This cover closes a boat servo's gears and hangs the servo on a tray with an opening of 28.5 x 13.5 mm and two 2 mm screws 35 mm apart, in spray; 200,000 are needed a year. With x from the cable end and z from the tray (mm), the 28 x 13.4 case below has a lip 0.6 high, 0.56 in from its edge, and four 1.4 screws reach z 4.1 at x 1.7 and 26.3, y ±5. At x 14 a 1.2 pin ends at z 8.9, over gears 11.6 across and a pinion up to z 7; at x 7 a bush, 7.8 across to z 9.6 and 6 above, brings 70 N, and the wheel under it, its top at z 6.65, has a lug 1.2 high at radius 4.2 to 5.4, 30° wide, pointing to the cable end, to be stopped 95° each way against 0.5 N m.

Since the bush and the tray screws share this piece, the bush's load goes straight to the tray. It is injection moulded in PBT-GF30 for stiffness and low water uptake. The ears are 1.5 mm thick, with 2.1 mm holes.

Gears 11.6 mm across don't clear 1 mm walls in a 13.4 mm body, so the hollow is relieved to a 6 mm radius, which leaves 0.7 mm of wall. The roof is high only over the first 14 mm and in a round tower over the pin, and falls away beyond.

The bush's seat is stepped and opens inward: a pull on the output presses the bush against a 0.8 mm shelf. The pin's socket is 1.19 mm wide with a 0.3 mm lead-in, since the pin is found blind.

Two blocks under the roof meet the lug. They see 0.5 N m / 4.8 mm = 104 N on 1.2 x 0.95 mm, or 91 MPa, which needs a test. The screws cut their threads in 1.15 mm holes.

CAD program (CadQuery, mm):

```python
"""Gear cover. z is counted from the bottom face of the servo's case, so the tray lies at UPPER_SEAM, z 20.1."""

from math import cos, radians, sin, tan
import cadquery as cq

LENGTH = 28
WIDTH = 13.4
CORNER_R = 1.0
WALL = 1.0
DRAFT = 0.5
UPPER_SEAM = 20.1
HIGH_DECK = 30.5
HIGH_DECK_LENGTH = 14
LOW_DECK = 27.1
SLOPE_START, CREST_R = 18, 12
SHOULDER = 25
EDGE_R = 0.7
SHOULDER_R = 0.5
TOWER_EDGE_R = 0.9
TOWER_R = 3.5  # the round boss over the last pinion
PAD_TOP, PAD_END = 27.3, 26.3
PAD_WIDTH = 8.6
PAD_SLOPE = 28
EAR_SPAN = 40.5
EAR_THICK = 1.5
EAR_HOLE_PITCH, EAR_HOLE_D, EAR_SLOT = 35, 2.1, 1.2  # for a servo tray of 28.5 x 13.5 and 2 mm screws
NOTCH_DEPTH = 1.2
LIP_INSET, LIP_HEIGHT, LIP_PLAY = 0.56, 0.6, 0.06  # the play takes the sealant
SCREW_INSET = 1.7
SCREW_LENGTH = 23
SCREW_PILOT_D = 1.15
BOSS_R = 1.5
GEAR_ROOM_R, GEAR_ROOM_GAP = 6, 0.4  # the cover's wall is relieved round the wheels
INSIDE_R = 0.35
LEAD_IN, FINE_LEAD_IN = 0.3, 0.15
OUTPUT_X = 7
CENTRES = 7  # output to middle pin, under the round boss
PIN_X = OUTPUT_X + CENTRES
STOP_ANGLE, STOP_SPAN, STOP_GAP = 95, 26, 0.25  # for 0.5 N m of a hand on the horn
END_PLAY = 0.05
WHEEL_GAP = 0.35
GEAR_1_FACE, GEAR_2_FACE, GEAR_3_FACE, OUTPUT_FACE = 0.8, 1.0, 1.2, 2.6
GEAR_1_Z = 20.1
GEAR_2_Z = GEAR_1_Z + GEAR_1_FACE + WHEEL_GAP
GEAR_3_Z = GEAR_2_Z + GEAR_2_FACE + WHEEL_GAP
OUTPUT_Z = GEAR_3_Z + GEAR_3_FACE + WHEEL_GAP
WHEEL_TOP = OUTPUT_Z + OUTPUT_FACE
GEAR_3_TOP = WHEEL_TOP + WHEEL_GAP
SHAFT_BOSS_D = 2.6  # the bosses that hold the middle pin
PIN_D, PIN_LENGTH, PIN_Z, PIN_PRESS, PIN_END_PLAY = 1.2, 10, 19, 0.01, 0.2
PIN_SEAT_D = PIN_D - PIN_PRESS
BUSH_D = 6
BUSH_BODY_D = 7.8
BUSH_STEP_Z = 29.7
BUSH_PRESS = 0.04
BUSH_BOSS_D, BUSH_BOSS_Z = 9.4, 28.2
LUG_R = (4.2, 5.4)
LUG_HALF_ANGLE = 15
SCREWS = [(x, side * (WIDTH / 2 - SCREW_INSET)) for x in (SCREW_INSET, LENGTH - SCREW_INSET) for side in (-1, 1)]
BOSS_SIZE = SCREW_INSET + BOSS_R


def level(z, x=0):
    return cq.Workplane("XY", origin=(x, 0, z))


def polar(r, angle):
    return r * cos(angle), r * sin(angle)


def rounded(length, width, radius):
    return cq.Sketch().rect(length, width).vertices().fillet(radius)


def sector(radii, start, end, z, x=0):
    """Part of a ring about (x, 0), between two angles."""
    inner, outer = ([polar(r, radians(a)) for a in (start, (start + end) / 2, end)] for r in radii)
    return (
        level(z, x)
        .moveTo(*inner[0])
        .lineTo(*outer[0])
        .threePointArc(outer[1], outer[2])
        .lineTo(*inner[2])
        .threePointArc(inner[1], inner[0])
        .close()
    )


def case_outline(z, inset=0, length=LENGTH):
    return level(z, length / 2).placeSketch(rounded(length - 2 * inset, WIDTH - 2 * inset, CORNER_R - inset))


def room_outline(z, wall=WALL, boss=BOSS_SIZE, corner=WALL / 2):
    """The inside of the case, between its four corner bosses."""
    a, b = LENGTH / 2 - wall, WIDTH / 2 - wall
    p, q = LENGTH / 2 - boss, WIDTH / 2 - boss
    points = [(a, -q), (a, q), (p, q), (p, b), (-p, b), (-p, q),
              (-a, q), (-a, -q), (-p, -q), (-p, -b), (p, -b), (p, -q)]
    outline = cq.Wire.makePolygon([cq.Vector(LENGTH / 2 + x, y, z) for x, y in points], close=True)

    def on_wall(v):
        return abs(v.X - LENGTH / 2) > a - 0.01 or abs(v.Y) > b - 0.01

    outline = outline.fillet2D(boss - SCREW_INSET, [v for v in outline.Vertices() if not on_wall(v)])
    return outline.fillet2D(corner, [v for v in outline.Vertices() if on_wall(v)])


def pad(inset=0):
    """The level pad between the sloping shoulders of the gear cover."""
    depth = PAD_TOP - SHOULDER + 0.3
    spread = depth * tan(radians(PAD_SLOPE))
    outline = rounded(
        PAD_END - HIGH_DECK_LENGTH + 2 * (spread - inset), PAD_WIDTH + 2 * (spread - inset), spread + 0.4
    )
    return (
        level(PAD_TOP - depth - inset, (HIGH_DECK_LENGTH + PAD_END) / 2)
        .placeSketch(outline)
        .extrude(depth, taper=PAD_SLOPE)
    )


def above_shoulders(drop=0):
    """All that lies over the gear cover's low deck and its slope."""
    fall = (LOW_DECK - SHOULDER) / (LENGTH - SLOPE_START)
    return (
        cq.Workplane("XZ", origin=(0, WIDTH, 0))
        .polyline([(-1, LOW_DECK - drop), (SLOPE_START, LOW_DECK - drop), (LENGTH + 1, SHOULDER - fall - drop),
                   (LENGTH + 1, HIGH_DECK + 1), (-1, HIGH_DECK + 1)])
        .close()
        .extrude(2 * WIDTH)
        .edges(cq.selectors.NearestToPointSelector((SLOPE_START, 0, LOW_DECK - drop)))
        .fillet(CREST_R - drop)
    )


def gear_room():
    """The hollow of the gear cover"""
    height = HIGH_DECK - WALL - UPPER_SEAM
    lean = height * tan(radians(DRAFT))
    floor = room_outline(UPPER_SEAM)
    top = room_outline(UPPER_SEAM + height, WALL + lean, BOSS_SIZE + lean, WALL / 2 - lean)
    bounds = cq.Workplane(obj=cq.Solid.makeLoft([floor, top], True)).faces(">Z").edges().fillet(INSIDE_R)
    high = level(UPPER_SEAM, HIGH_DECK_LENGTH / 2 - WALL).box(
        HIGH_DECK_LENGTH, WIDTH, height + 1, centered=(True, True, False)
    )
    room = bounds.cut(above_shoulders(WALL).cut(pad(WALL)).cut(high))
    room = room.union(level(UPPER_SEAM, PIN_X).circle(TOWER_R - WALL + 0.1).extrude(height, taper=DRAFT))
    for x, z in ((PIN_X, GEAR_3_Z + GEAR_3_FACE + GEAR_ROOM_GAP), (OUTPUT_X, WHEEL_TOP + STOP_GAP)):
        room = room.union(level(UPPER_SEAM, x).circle(GEAR_ROOM_R).extrude(z - UPPER_SEAM, taper=DRAFT))
    return room


def lead_in(d, x, y, z, size=LEAD_IN):
    """The chamfer at the mouth of a hole at height z; the mouth opens downward."""
    return cq.Workplane(obj=cq.Solid.makeCone(d / 2 + size, d / 2, size, cq.Vector(x, y, z)))


ceiling = HIGH_DECK - WALL

low = case_outline(UPPER_SEAM).extrude(HIGH_DECK - UPPER_SEAM, taper=DRAFT).cut(above_shoulders())
rim = [e for e in low.edges().vals() if e.BoundingBox().zmin > SHOULDER - 0.1]
low = low.newObject(
    [e for e in rim if not (CORNER_R < e.Center().x < LENGTH - CORNER_R and abs(e.Center().y) < 1)]
).fillet(SHOULDER_R)

high = (
    case_outline(UPPER_SEAM, length=HIGH_DECK_LENGTH + 0.1)
    .extrude(HIGH_DECK - UPPER_SEAM, taper=DRAFT)
    .faces(">Z")
    .edges()
    .fillet(EDGE_R)
)

tower = (
    level(SHOULDER, PIN_X)
    .circle(TOWER_R + 0.05)
    .extrude(HIGH_DECK - SHOULDER, taper=1)
    .faces(">Z")
    .edges()
    .fillet(TOWER_EDGE_R)
)

ears = (
    level(UPPER_SEAM, LENGTH / 2)
    .placeSketch(rounded(EAR_SPAN, WIDTH, CORNER_R))
    .extrude(EAR_THICK, taper=DRAFT)
    .cut(level(UPPER_SEAM, LENGTH / 2).rarray(EAR_HOLE_PITCH, 1, 2, 1).circle(EAR_HOLE_D / 2).extrude(EAR_THICK))
    .cut(
        level(UPPER_SEAM, LENGTH / 2)
        .rarray(EAR_SPAN, 1, 2, 1)
        .rect(EAR_SPAN - EAR_HOLE_PITCH, EAR_SLOT)
        .extrude(EAR_THICK)
    )
)

cover = low.union(high).union(tower).union(pad()).union(ears)
cover = cover.cut(gear_room())
cover = cover.cut(case_outline(UPPER_SEAM, LIP_INSET - LIP_PLAY).extrude(LIP_HEIGHT))

# seat of the output bush
bush_seat = level(BUSH_BOSS_Z, OUTPUT_X)
cover = (
    cover.union(bush_seat.circle(BUSH_BOSS_D / 2).extrude(ceiling - BUSH_BOSS_Z))
    .cut(bush_seat.circle((BUSH_BODY_D - BUSH_PRESS) / 2).extrude(BUSH_STEP_Z - BUSH_BOSS_Z))
    .cut(bush_seat.circle((BUSH_D - BUSH_PRESS) / 2).extrude(HIGH_DECK - BUSH_BOSS_Z))
)
for d, z in ((BUSH_BODY_D, BUSH_BOSS_Z), (BUSH_D, BUSH_STEP_Z)):
    cover = cover.cut(lead_in(d - BUSH_PRESS, OUTPUT_X, 0, z, FINE_LEAD_IN))

# upper seat of the middle pin
socket_z = GEAR_3_TOP + 2 * END_PLAY
pin_boss = cq.Solid.makeCone(
    SHAFT_BOSS_D / 2, SHAFT_BOSS_D / 2 + 0.1, ceiling - socket_z, cq.Vector(PIN_X, 0, socket_z)
)
cover = (
    cover.union(cq.Workplane(obj=pin_boss))
    .cut(level(socket_z, PIN_X).circle(PIN_SEAT_D / 2).extrude(PIN_Z + PIN_LENGTH + PIN_END_PLAY - socket_z))
    .cut(lead_in(PIN_SEAT_D, PIN_X, 0, socket_z))
)

# two blocks that stop the lug of the output gear
stop, stop_z = 180 - STOP_ANGLE - LUG_HALF_ANGLE, WHEEL_TOP + STOP_GAP
for start, end in ((stop - STOP_SPAN, stop), (-stop, STOP_SPAN - stop)):
    cover = cover.union(
        sector((LUG_R[0], WIDTH / 2 - 0.4), start, end, stop_z, OUTPUT_X).extrude(ceiling - stop_z)
    )

# pilot holes of the case screws
mouth, past_tip = UPPER_SEAM + LIP_HEIGHT, NOTCH_DEPTH + SCREW_LENGTH + 0.5
cover = cover.cut(level(mouth).pushPoints(SCREWS).circle(SCREW_PILOT_D / 2).extrude(past_tip - mouth, taper=DRAFT))
for x, y in SCREWS:
    cover = cover.cut(lead_in(SCREW_PILOT_D, x, y, mouth, FINE_LEAD_IN))

result = cover
```
